Our truck's speed controller is a bare board that gets sealed in liquid resin, and this is the tray it sits in. Datum: x = y = 0 at the board's centre, z from its underside toward its open side.

The board is 24.6 x 41.6 x 1 mm with 1 mm corner radii. Parts under it hang down 2 mm, and resin must flow beneath them. The resin is filled to z = 3.4. A lid, 28 x 45 mm outside with 2 mm corners and 1.4 mm walls, closes the tray for good at z = 5. The tray stands on its short end on the truck's floor, at y = -22.5. Behind it, a servo's ear comes to z = -5.9.

The board gives off about 1 W and cuts out after a second's jam. The case will be splashed and shaken. 30,000 a year.

The tray must hold liquid resin, so it has no openings below its rim. It is moulded in ABS, which bonds well to a glued lid; at about 1 W, with the cut-out, it should stay cool enough, but that needs a test.

Outside it matches the lid, 28 x 45 mm with 1.4 mm walls. The room inside leaves the board about 0.2 mm all round. Four posts, 2.4 mm in diameter, stand in the corners and carry the board by its corners only. They hold it 2.8 mm above the floor, so 0.8 mm stays free under the lowest parts for resin to run through.

The rim is at z = 5, 1.6 mm above the resin, so it won't spill over. All walls have draft and the tray pulls straight off its core. The back is at z = -4.2, with a raised pad 0.8 mm thick across its upper part, and clears the servo.

The part in FreeCAD (millimetres):

```python
"""Controller case. Here z = 0 is the face of the pad on the back; the board's underside, the brief's datum, is at z = 5."""

import math

import FreeCAD as App
import Part
from FreeCAD import Vector

DRAFT = 0.75
ESC = (28, 45, 15)
ESC_SEAM = 10
ESC_WALL = 1.4
ESC_BACK = 0.8
BOARD_Z = 5

Z_AXIS = Vector(0, 0, 1)
SLOPE = math.tan(math.radians(DRAFT))


def rounded(w, h, radius, depth):
    """Rounded block hanging from the seam, narrowing downwards by DRAFT."""
    inset = depth * SLOPE
    bottom = ESC_SEAM - depth
    x, y = w / 2 - radius, h / 2 - radius

    # two crossing slabs with sloping ends
    across = Part.Face(Part.makePolygon([
        Vector(-w / 2, -y, ESC_SEAM),
        Vector(w / 2, -y, ESC_SEAM),
        Vector(w / 2 - inset, -y, bottom),
        Vector(-w / 2 + inset, -y, bottom),
        Vector(-w / 2, -y, ESC_SEAM),
    ])).extrude(Vector(0, 2 * y, 0))
    along = Part.Face(Part.makePolygon([
        Vector(-x, -h / 2, ESC_SEAM),
        Vector(-x, h / 2, ESC_SEAM),
        Vector(-x, h / 2 - inset, bottom),
        Vector(-x, -h / 2 + inset, bottom),
        Vector(-x, -h / 2, ESC_SEAM),
    ])).extrude(Vector(2 * x, 0, 0))

    # a quarter cone in each corner
    corners = []
    for cx, cy, angle in ((x, y, 0), (-x, y, 90), (-x, -y, 180), (x, -y, 270)):
        centre = Vector(cx, cy, bottom)
        corner = Part.makeCone(radius - inset, radius, depth, centre, Z_AXIS, 90)
        corners.append(corner.rotated(centre, Z_AXIS, angle))

    return across.multiFuse([along] + corners).removeSplitter()


depth = ESC_SEAM - ESC_BACK

room = rounded(ESC[0] - 2 * ESC_WALL, ESC[1] - 2 * ESC_WALL, 0.8, depth - ESC_WALL)

# posts under the board
post_h = BOARD_Z - ESC_BACK - 1
posts = []
for y in (-(ESC[1] / 2 - 1.9), ESC[1] / 2 - 1.9):
    post = Part.makeCone(
        2.4 / 2, 2.4 / 2 - post_h * SLOPE, post_h,
        Vector(ESC[0] / 2 - 1.9, y, ESC_BACK + 1),
    )
    posts += [post, post.rotated(Vector(0, 0, 0), Z_AXIS, 180)]

# raised pad on the back
pad_y0, pad_y1 = 10, ESC[1] / 2 - 0.3
pad_w = ESC[0] - 2 * 0.3
pad = Part.makeBox(pad_w, pad_y1 - pad_y0, ESC_BACK, Vector(-pad_w / 2, pad_y0, 0))
pad = pad.makeFillet(1.8, [e for e in pad.Edges if e.BoundBox.ZLength > ESC_BACK / 2])

case = rounded(ESC[0], ESC[1], 2, depth).cut(room)
case = case.multiFuse(posts + [pad]).removeSplitter()

result = case
Part.show(result)
```
